Through a sealed bushing in a cabinet door, this piece carries a handle's turning to a cam shaft behind; it must pass 4 N m if the switch jams, let the shaft run 24° ahead clockwise, and keep hose water out. Heights are from the door face, positive toward the hand: the bushing's bore tapers from 14.7 mm at -23.8 to 14.2 at a step at +5.0, goes on as a lead-in that narrows from 13.4 mm there to 12.6 at 6.1, then holds a 10 x 1.5 mm O-ring in a 12.6 mm groove from 6.1 to 8.2 and a 10.3 mm bearing up to 11.9. The handle sits from 12 to 25 on a free driving shape and is held by a 2.9 x 9.5 mm thread-forming screw seated at 26.7; the shaft brings two opposed dogs, each 70° wide, 10 mm over and 7.4 mm at the root, reaching in to -9.5. Yearly need: 100,000.

Torque, seal and free travel all meet in one turning piece, so I mould it whole in glass-filled nylon.

- **Driving end:** 10 mm round with two flats at 7.4 mm. Treated as an ellipse, it sees about 40 MPa in shear at 4 N m.
- **Socket:** each dog space is 24° longer on the clockwise side, plus 0.5° of slack at both ends. The dogs overlap it by 14 mm and bear at just under 30 MPa.
- **Seal:** the neck is about 10.15 mm under the O-ring, which squeezes the cord by 18%. Ramps behind the flats let the ring ride up without being cut, and a collar pushes it into its groove.
- **Water down the screw:** the screw hole is blind, with a 2 mm web between it and the core from behind.
- **Mould:** it parts at the socket end, so no seam crosses the sealing neck.
- **End play:** the shoulder stands 0.3 mm below the bushing's step.

The model, in FreeCAD:

```python
"""Stem."""

import math

import FreeCAD as App
import Part
from FreeCAD import Vector

DRAFT, ROUND_DRAFT = 0.5, 0.75
PLAY = 0.2  # a side, between mouldings that run on each other
FIT = 0.1  # a side, between mouldings that nest
FRONT_WALL = 2
HUB_Z = 12
STEM_TOP = 25
SCREW_SEAT = 26.7
STEM_D, NECK_D, NECK_FLATS, SHOULDER_Z, STEM_END, END_PLAY = 14.3, 10, 7.4, 4.7, -23.5, 0.3
HANDLE_SCREW_L = 9.5
PILOT_D = 2.4
STEM_CORE_D = 3.2
GLAND = 1.2
SEAL_LEAD = 1.1
NECK_RAMP = 2.4
SEAL_Z = SHOULDER_Z + END_PLAY + SEAL_LEAD
LOST = 24
KEY_D = 10
KEY_ROOT_D = 7.4
DOG_SPAN = 70
DOG_PLAY = 0.5


def drafted(radius, z, amount, angle=DRAFT):
    """Round that runs along z from level z, its wall leaning in by the mould's draft."""
    height = abs(amount)
    end_radius = radius - height * math.tan(math.radians(angle))
    return Part.makeCone(radius, end_radius, height, Vector(0, 0, z), Vector(0, 0, amount / height))


def sector(radius, start, end, z, amount):
    """Drafted sector; its corner moves along the bisector, so that both sides lean in."""
    middle, half = math.radians((start + end) / 2), math.radians((end - start) / 2)
    reach = 2 * radius
    corners = [Vector(0, 0, z)]
    for angle in (middle - half, middle + half):
        corners.append(Vector(reach * math.cos(angle), reach * math.sin(angle), z))
    shift = amount * math.tan(math.radians(DRAFT)) / math.sin(half)
    wedge = Part.Face(Part.makePolygon(corners + corners[:1])).extrude(
        Vector(shift * math.cos(middle), shift * math.sin(middle), amount)
    )
    return drafted(radius, z, amount).common(wedge)


def across(points, width):
    """Extrudes a polygon of (x, z) points along y, half the width each way."""
    corners = [Vector(x, -width / 2, z) for x, z in points]
    return Part.Face(Part.makePolygon(corners + corners[:1])).extrude(Vector(0, width, 0))


def two_flats(d, flats, z, amount, angle):
    lean = amount * math.tan(math.radians(angle))
    x, end_x = flats / 2, flats / 2 - lean
    slab = across([(-x, z), (x, z), (end_x, z + amount), (-end_x, z + amount)], 2 * d)
    return drafted(d / 2, z, amount, angle).common(slab)


def dogs(z, amount, lost=0, slack=0, play=0):
    """Coupling between stem and cam shaft."""
    root = drafted(KEY_ROOT_D / 2 + play, z, amount)
    start, end = -DOG_SPAN / 2 - lost - slack, DOG_SPAN / 2 + slack
    keys = [sector(KEY_D / 2 + play, turn + start, turn + end, z, amount) for turn in (90, 270)]
    return root.multiFuse(keys).removeSplitter()


flats, pilot_floor = HUB_Z - PLAY, SCREW_SEAT - HANDLE_SCREW_L - 1
stem = drafted(STEM_D / 2, STEM_END, SHOULDER_Z - STEM_END)

# The O-ring rides up two ramps onto the neck, and a collar pushes it into its gland
collar = Part.makeCylinder(NECK_D / 2 + GLAND - FIT, SEAL_Z - SHOULDER_Z, Vector(0, 0, SHOULDER_Z))
neck = drafted(NECK_D / 2 + FIT, SHOULDER_Z, flats - SHOULDER_Z, 0.6)
stem = stem.fuse(collar).fuse(neck).removeSplitter()
ramp = across(
    [(NECK_FLATS / 2, flats), (NECK_D / 2 + FIT, flats - NECK_RAMP), (NECK_D / 2 + FIT, flats)],
    2 * NECK_D,
)
stem = stem.cut(ramp).cut(ramp.mirror(Vector(0, 0, 0), Vector(1, 0, 0)))

stem = stem.fuse(two_flats(NECK_D, NECK_FLATS, flats, STEM_TOP - flats, ROUND_DRAFT)).removeSplitter()
stem = stem.makeChamfer(0.4, [e for e in stem.Edges if abs(e.CenterOfMass.z - STEM_TOP) < 1e-4])
stem = stem.cut(drafted(PILOT_D / 2, STEM_TOP, pilot_floor - STEM_TOP, ROUND_DRAFT))

# Socket in which the cam shaft can run ahead; a web under the screw keeps water out
stem = stem.cut(dogs(STEM_END, SHOULDER_Z - FRONT_WALL - STEM_END, LOST, DOG_PLAY, FIT))
stem = stem.cut(drafted(STEM_CORE_D / 2, 0, pilot_floor - FRONT_WALL))

result = stem.removeSplitter()
Part.show(result)
```
